The rear door of a stainless electrical cabinet shuts with two quarter-turn latches, and each latch's cam needs something fixed to pull against. The frame post beside it is 304 tube with a flat side. The latch's axis is 42 mm from that side, and the cam is 20 mm wide and reaches 36 mm from the axis. Shut, the cam's bearing face lies 16 mm inside the door's outer face; the post's flat begins 9 mm inside it. Turned through 90°, the cam must pass freely. Allow for a 300 N pull at one latch. We need 120 a year, for halls that are sprayed.

A flat tab on the post is enough. It is laser cut from 4 mm 304 sheet, 20 x 40 mm, and welded along one long edge to the post's side. Set with its inner face 16 mm inside the door's outer face, it takes up the depth from 12 to 16 mm, which is on the post's flat and clear of its round corner.

The cam's tip stops 6 mm from the post, so it laps the 20 mm wide tab by 14 mm. Turned away, the cam reaches only 10 mm from its axis and passes the tab's edge with 12 mm to spare. The 40 mm height is twice the cam's width, which forgives a door that hangs a little high or low.

With 300 N at the very edge, the weld line sees 6 Nm, or 56 MPa. The two free corners have a 4 mm radius, since hands reach past them into the cabinet. Laser-cut rims left sharp can cut those hands, so the three free edges are broken by 0.3 mm on both faces before the tab is welded on. The welded edge stays square.

The part in build123d (millimetres):

```python
"""Latch keeper."""

import math
from functools import cache
from build123d import *

Z = Vector(0, 0, 1)
ON_BASE = (Align.CENTER, Align.CENTER, Align.MIN)
LEAD = 0.5  # lead-in chamfer
EDGE_BREAK = 0.3  # chamfer of the cut rims that a hand meets
UNDER, TOP = 0, -1  # the two faces of a sheet
TAB_T = 4
KEEPER = (20, 40)


def pilot(bore):
    """Diameter and full depth of what is drilled before the tap or reamer."""
    if bore.kind == "tap":
        return round(bore.d - bore.pitch + 0.01, 1), bore.depth + 2 * bore.pitch * bore.blind
    if bore.kind == "ream":
        return round(bore.d - 0.2, 1), bore.depth
    return bore.d, bore.depth


def spot(at, out, x=None):
    """The place at a point whose z points out."""
    return Plane(Vector(at), x_dir=x, z_dir=out).location


def cut_bores(bores):
    for bore in bores:
        with Locations(spot(bore.at, bore.along)):
            Cylinder(bore.d / 2, bore.depth, align=ON_BASE, mode=Mode.SUBTRACT)
            if bore.blind and bore.kind == "tap":
                Cylinder(pilot(bore)[0] / 2, pilot(bore)[1], align=ON_BASE, mode=Mode.SUBTRACT)
            if bore.blind and bore.kind == "ream":
                with Locations(Z * bore.depth):
                    Cone(bore.d / 2, 0, 0.3 * pilot(bore)[0], align=ON_BASE, mode=Mode.SUBTRACT)
            if bore.sink:
                over = LEAD * (bore.kind == "nut")
                with Locations(Z * -over):
                    Cone(bore.sink / 2 + over, bore.d / 2, (bore.sink - bore.d) / 2 + over, align=ON_BASE, mode=Mode.SUBTRACT)


def outline(points):
    """A face through (x, y) corners; (x, y, r) is reached on an arc, to the left if r is positive."""
    with BuildSketch(mode=Mode.PRIVATE) as sketch:
        with BuildLine():
            for a, b in zip(points, [*points[1:], points[0]]):
                if len(b) == 3:
                    RadiusArc(a[:2], b[:2], -b[2])
                else:
                    Line(a[:2], b[:2])
        make_face()
    return sketch.sketch


def rounded(corners, radii):
    """A polygon with a radius of its own at each corner."""
    points, corners = [], [Vector(c) for c in corners]
    for k, (b, r) in enumerate(zip(corners, radii)):
        come, go = (b - corners[k - 1]).normalized(), (corners[(k + 1) % len(corners)] - b).normalized()
        back = r * math.tan(math.radians(come.get_angle(go)) / 2)
        p, q = b - come * back, b + go * back
        points += [(p.X, p.Y), (q.X, q.Y, math.copysign(r, come.cross(go).Z))] if r else [(b.X, b.Y)]
    return outline(points)


def sheet(flat, thickness, bores=(), broken=()):
    with BuildPart() as part:
        extrude(flat, thickness, dir=Z)
        for side in broken:
            chamfer(part.faces().sort_by(Axis.Z)[side].outer_wire().edges(), EDGE_BREAK)
        cut_bores(bores)
    return part.part


def keeper_flat():
    """Its edge on x = 0 is welded to the post."""
    wide, high = KEEPER
    return rounded([(0, -high / 2), (wide, -high / 2), (wide, high / 2), (0, high / 2)], (0, 4, 4, 0))


@cache
def make_latch_keeper():
    """Its free edges are broken on both faces; the welded one, first along x, stays square."""
    with BuildPart() as part:
        add(sheet(keeper_flat(), TAB_T))
        for side in (UNDER, TOP):
            chamfer(part.faces().sort_by(Axis.Z)[side].edges().sort_by(Axis.X)[1:], EDGE_BREAK)
    return part.part


result = make_latch_keeper()
```
